The stator of an underwater vehicle's propeller motor needs a tube round it that also joins the carriers at its two ends. Four a year; sea water outside, oil at nearly the same pressure inside.

Take the forward end as zero. The carriers' shoulders, 179.8 mm across, are 350 mm apart. From each shoulder a carrier reaches in with a land 167.9 mm across for 17 mm, then a spigot of 165.94 mm up to 34 mm at the forward end and 42 mm at the after end. The spigots carry 3 mm O-rings that stand 167.2 mm across before they are squeezed. Twelve M6 screws hold each carrier radially, 12 mm from its shoulder, the first at 15°.

The stator's iron is 163.8 mm across, from 60 to 280, and is bonded in. Peak torque is 200 N m. Motor and propeller overhang, and put 1 kN m on the forward joint at 2 g.

Pressure is balanced, so the wall only has to carry the joint and the stator. I turn it from 6061-T6, 180 mm outside and 350 mm long, which also passes the stator's heat to the sea, and hard anodise it.

The bore is stepped. At each end, 18 mm is opened to 168 mm. The O-rings then pass the screw holes without touching their edges, and are squeezed only in the 166 mm seat behind.

The stator sits in a 164 mm bore, with 0.1 mm all round for the adhesive. From 120 to 230 the bore is relieved by 0.5 mm, so only two shorter seats must be true. They still hold 110 mm of the iron: 200 N m makes 0.04 MPa of shear.

The weakest ring is at the screws, where the wall is 6 mm and countersunk. At 1 kN m it sees about 10 MPa.

The part in FreeCAD (millimetres):

```python
"""Motor housing. Its forward end lies at z = 80, and z runs aft."""

import math

import FreeCAD as App
import Part
from FreeCAD import Vector


def polar(r, angle):
    return r * math.cos(math.radians(angle)), r * math.sin(math.radians(angle))


def spaced(count, first=0):
    return [first + 360 * k / count for k in range(count)]


def on_rim(r, angles, z, d, depth, sink):
    """Holes, each with its mouth, its way in, diameter, depth and countersink."""
    return [(Vector(*polar(r, a), z), Vector(*polar(-1, a), 0), d, depth, sink) for a in angles]


def groove(r, floor, z0, z1):
    return [(r, z0), (floor, z0), (floor, z1), (r, z1)]


CLEAR = {3: 3.4, 4: 4.5, 6: 6.6, 8: 9, 10: 11, 12: 13.5, 16: 17.5, 20: 22}
SUNK = 0.3  # countersunk heads lie this far below the face
SINK = {d: 2.24 * d + 2 * SUNK for d in (6, 8, 10, 12)}
MOTOR_R = 90
MOTOR_BORE_R = 82
MOTOR_SEAT_R = 83
MOTOR_FROM = 80
MOTOR_TO = 430
MOTOR_RELIEF_R, MOTOR_RELIEF = 82.5, (200, 310)  # between the stator's two seats
MOTOR_MOUTH_R, MOTOR_MOUTH = 84, 18  # wider under the screw holes, so that the O-rings pass them uncut
MOTOR_SCREW_Z = (MOTOR_FROM + 12, MOTOR_TO - 12)
MOTOR_SCREW_ANGLES = spaced(12, 15)
MOTOR_HOUSING = [
    (MOTOR_MOUTH_R, MOTOR_FROM, 1),
    (MOTOR_R, MOTOR_FROM, 0.6),
    (MOTOR_R, MOTOR_TO, 0.6),
    (MOTOR_MOUTH_R, MOTOR_TO, 1),
    (MOTOR_MOUTH_R, MOTOR_TO - MOTOR_MOUTH),
    (MOTOR_SEAT_R, MOTOR_TO - MOTOR_MOUTH - 3),
    (MOTOR_SEAT_R, 386),
    (MOTOR_BORE_R, 385),
    *groove(MOTOR_BORE_R, MOTOR_RELIEF_R, *MOTOR_RELIEF[::-1]),
    (MOTOR_BORE_R, 117),
    (MOTOR_SEAT_R, 116),
    (MOTOR_SEAT_R, MOTOR_FROM + MOTOR_MOUTH + 3),
    (MOTOR_MOUTH_R, MOTOR_FROM + MOTOR_MOUTH),
]
MOTOR_HOUSING_HOLES = [h for z in MOTOR_SCREW_Z for h in on_rim(MOTOR_R, MOTOR_SCREW_ANGLES, z, CLEAR[6], 9, SINK[6])]


def chamfered(points):
    out = []
    for before, here, after in zip(points[-1:] + points[:-1], points, points[1:] + points[:1]):
        if len(here) == 2:
            out.append(here)
            continue
        for other in (before, after):
            share = here[2] / math.dist(here[:2], other[:2])
            out.append(tuple(h + (o - h) * share for h, o in zip(here[:2], other[:2])))
    return out


def revolved(points):
    corners = [Vector(r, 0, z) for r, z in points]
    face = Part.Face(Part.makePolygon(corners + corners[:1]))
    return face.revolve(Vector(0, 0, 0), Vector(0, 0, 1), 360)


def drill(piece, holes):
    """Cuts holes into the piece, each with its drill's point."""
    tools = []
    for at, along, d, depth, sink in holes:
        r = d / 2
        tool = revolved([(0, -1), (sink / 2 + 1, -1), (r, sink / 2 - r), (r, depth), (0, depth + 0.6 * r)])
        tool.Placement = App.Placement(at, App.Rotation(Vector(0, 0, 1), along))
        tools.append(tool)
    return piece.cut(tools)


piece = revolved(chamfered(MOTOR_HOUSING))
result = drill(piece, MOTOR_HOUSING_HOLES)
Part.show(result)
```
